Design the housing for a pump's air valve. Datum: centre of its back face; x along the rod, y up, z towards the rod.

- Front face at z = 9, on a plastic body with a 41.4 × 41 mm air cavity. Common outline 62 × 61 mm over two ears.
- 4.2 mm screws at (0, ±25) and (±25.5, ±12.2). Air ports 4.5 × 13.5 mm at x = ±25.5. Cover screws, 2.9 mm, at x = ±17.
- Let into the back: a 1.4 mm port plate over a 1 mm gasket, squeezed to 0.8.
- Shuttle, 21 × 18 mm, its shoulders 8.7 mm above the plate; slides 2.5 mm along x between stops.
- Lever, 28 mm wide, legs 2.5 mm thick; 2.5 mm trunnions, 34 mm overall along y, at z = 3.3. Swings 18° each way; a 15 mm spring pushes it towards +z. Hold it 6° off centre for fitting.

Greased, 8.2 bar, 6,000 a year.

So many seats and stops in one piece call for a moulding. Glass-filled polypropylene is stiff enough for flat gasket faces, and every feature is drawn along z, so the mould needs no slides.

The back is stepped: 1.4 mm for the port plate, then 2.2 mm for the gasket, which leaves it 0.8 mm. A 4 mm pocket in the front leaves a 2.8 mm floor. From it a frame rises to z = 14, inside the body's cavity.

The frame's room is 23.5 × 18.4 mm, so its ends stop the shuttle after 2.5 mm. Lips 0.4 mm above the shuttle keep it from lifting.

The trunnions enter from the back through flared slots and rest in round seats of 2.7 mm, where the spring holds them. Sloping faces catch the lever at about 22°, beyond its working swing, so it cannot flop over off the pump. A step in the frame takes a 7/64 inch hex key, which holds the lever at the fitting angle.

The part in CadQuery (millimetres):

```python
"""Valve body."""

from math import asin, cos, degrees, radians, sin, tan
import cadquery as cq

DRAFT, SLIM = 1, 0.55  # degrees: usual draft, and that of long cores and tall walls
ROOF = 2.8
SHEET = 1.5
LOST = 8.5
CAVITY, AIR_PORT, AIR_PORT_X = (41.4, 41, 7.5), (4.5, 13.5), 25.5
VALVE_W = 62
VALVE_H = 48
EAR_R = 5.5
FACE_Y = 32.5
GASKET_GAP = 0.8
VALVE_T = 9
VALVE_Y = FACE_Y + GASKET_GAP
SCREWS = [(0, 25), (0, -25), *[(x, z) for x in (25.5, -25.5) for z in (12.2, -12.2)]]
SCREW_HOLE = 4.4
TIES = [(17, 0), (-17, 0)]
TIE_PILOT = 2.4
THROW = 2.5
RIM = 1
LAPPED = SHEET - 0.1  # thickness of the port plate
SHUTTLE = (21, 18, 8.7)
SKIRT = 2.5
PIVOT_Y = 39
TRUNNION_D = 2.5
TRUNNION_L = 3
LEVER_W = 28
LEG_T = TRUNNION_D
CAP_D = 15
REST = 14.5
FRAME_H, WAIST, KEY_Z, HEX_KEY = 14, 7.8, 9.6, 2.78  # from the valve body's back; a 7/64 inch key sets the lever for fitting
LIPS = LAPPED + SHUTTLE[2] + 0.4  # the valve body's lips over the shuttle

LEAN = degrees(asin(-LOST / 2 / PIVOT_Y))  # for fitting: the lever's far end, at the rod, stands LOST / 2 to the left of the middle
SWING = degrees(asin(REST / PIVOT_Y))


def slope(length, angle=DRAFT):
    return length * tan(radians(angle))


def outline(*corners):
    """A face through (u, v) corners; a third number rounds that corner."""
    points = [c[:2] for c in corners]
    sketch = cq.Sketch().polygon([*points, points[0]])
    for u, v, radius in (c for c in corners if len(c) == 3):
        corner = cq.selectors.NearestToPointSelector((u, v, 0))
        sketch = sketch.reset().vertices(corner).fillet(radius)
    return sketch.reset()


def both_sides(*corners):
    """Corners, followed by their mirror images across u = 0."""
    return [*corners, *[(-c[0], *c[1:]) for c in reversed(corners) if c[0]]]


def oblong(width, height, radius):
    return cq.Sketch().rect(width, height).vertices().fillet(radius).reset()


def disc(diameter):
    return cq.Sketch().circle(diameter / 2)


def drafted(sketch, height, angle=DRAFT):
    """An extrusion from z = 0 whose walls lean in by the angle."""
    return cq.Workplane("XY").placeSketch(sketch).extrude(height, taper=angle)


def across(sketch, reach, z=0.0):
    """An extrusion of an XZ profile, to both sides of the middle."""
    return cq.Workplane("XZ", origin=(0, 0, z)).placeSketch(sketch).extrude(reach, both=True)


def valve_corners(inset=0.0):
    """The outline shared by the centre body's rear face, the outer gaskets, the valve body and the muffler plate."""
    w, h, apex = VALVE_W / 2 - inset, VALVE_H / 2 - inset, SCREWS[0][1] + (EAR_R - inset) / cos(radians(55))
    upper = [(w, 15 - 0.55 * inset, 5 - inset), (17 - 0.3 * inset, h, 8 - inset), ((apex - h) / tan(radians(55)), h, 6 + inset), (0, apex, EAR_R - inset)]
    return both_sides(*[(u, -v, r) for u, v, r in reversed(upper)], *upper)


def vee(radius, flank, depth):
    """A V toward -v, whose tip is round about the origin."""
    apex = radius / sin(radians(flank))
    return outline(*both_sides((0, apex, radius), (slope(apex + depth, flank), -depth)))


def seal_corners(grow=0.0):
    """The middle gasket, which lies between the screws."""
    upper = [(VALVE_W / 2 - RIM - 0.2, 9.1, 1), (22.3, 9.1, 1), (22.3, 17.5, 3), (15.5, 21.8, 3)]
    return both_sides(*[(u + grow, -v - grow, r) for u, v, r in reversed(upper)], *[(u + grow, v + grow, r) for u, v, r in upper])


def face(z, lean):
    """Distance from the middle, at z, to the outer face of the leaning lever."""
    return slope(z - pivot, lean) + LEG_T / 2 / cos(radians(lean))


pivot = VALVE_Y + VALVE_T - PIVOT_Y
room, recess, slot = (SHUTTLE[0] + THROW, SHUTTLE[1] + 0.4), LAPPED + GASKET_GAP, LEVER_W / 2 + 0.3
stop = [(face(z, SWING + 0.5), z) for z in (WAIST, FRAME_H)]

cavity = drafted(oblong(*CAVITY), VALVE_T - recess - ROOF).rotate((0, 0, 0), (1, 0, 0), 180).translate((0, 0, VALVE_T))
valve = (
    drafted(outline(*valve_corners()), VALVE_T, SLIM)
    .cut(cavity)
    .union(drafted(oblong(room[0] + 5.5, room[1] + 5, 2), FRAME_H))
    .union(drafted(oblong(15, LEVER_W, 1), FRAME_H))  # off the pump the lever rests on these stops
    .union(drafted(oblong(8, CAVITY[1] + 2, 1), WAIST + 0.6))  # cradles for its trunnions
)
for x, y in TIES:
    valve = (
        valve.union(drafted(oblong(10, 6.4, 1), VALVE_T - 0.6).translate((x, y, 0)))
        .union(drafted(disc(6), FRAME_H - 1).translate((x, y, 0)))
        .cut(drafted(disc(TIE_PILOT), FRAME_H - 2.8, SLIM).translate((x, y, 0)))
    )

# the port plate, the middle gasket and the shuttle
valve = (
    valve.cut(drafted(outline(*valve_corners(RIM)), LAPPED, 0))
    .cut(drafted(outline(*seal_corners(0.15)), recess, 0))
    .cut(drafted(oblong(room[0] + 2 * slope(LAPPED + SKIRT, SLIM), room[1], 1), LIPS, SLIM))
    .cut(drafted(oblong(room[0] - 1, CAP_D + 0.6, 1), FRAME_H, -DRAFT).translate((0, 0, LIPS)))
)

# the lever and its trunnions
key = face(KEY_Z + 1.6, -LEAN) + HEX_KEY  # a key in this step holds the lever at its fitting angle
valve = (
    valve.cut(across(outline(*both_sides((stop[0][0] + 0.1, 0), *stop)), slot))
    .cut(across(outline(*both_sides((key, KEY_Z), (key + 0.1, FRAME_H))), slot))
    .cut(across(vee(TRUNNION_D / 2 + 0.1, 7, pivot), slot + TRUNNION_L, pivot - 0.1))
)

# six screw holes and the two side ports
for x, y in SCREWS:
    valve = valve.cut(drafted(disc(SCREW_HOLE), VALVE_T, SLIM).translate((x, y, 0)))
for x in (AIR_PORT_X, -AIR_PORT_X):
    valve = valve.cut(drafted(oblong(*AIR_PORT, 1), VALVE_T, SLIM).translate((x, 0, 0)))

result = valve
```
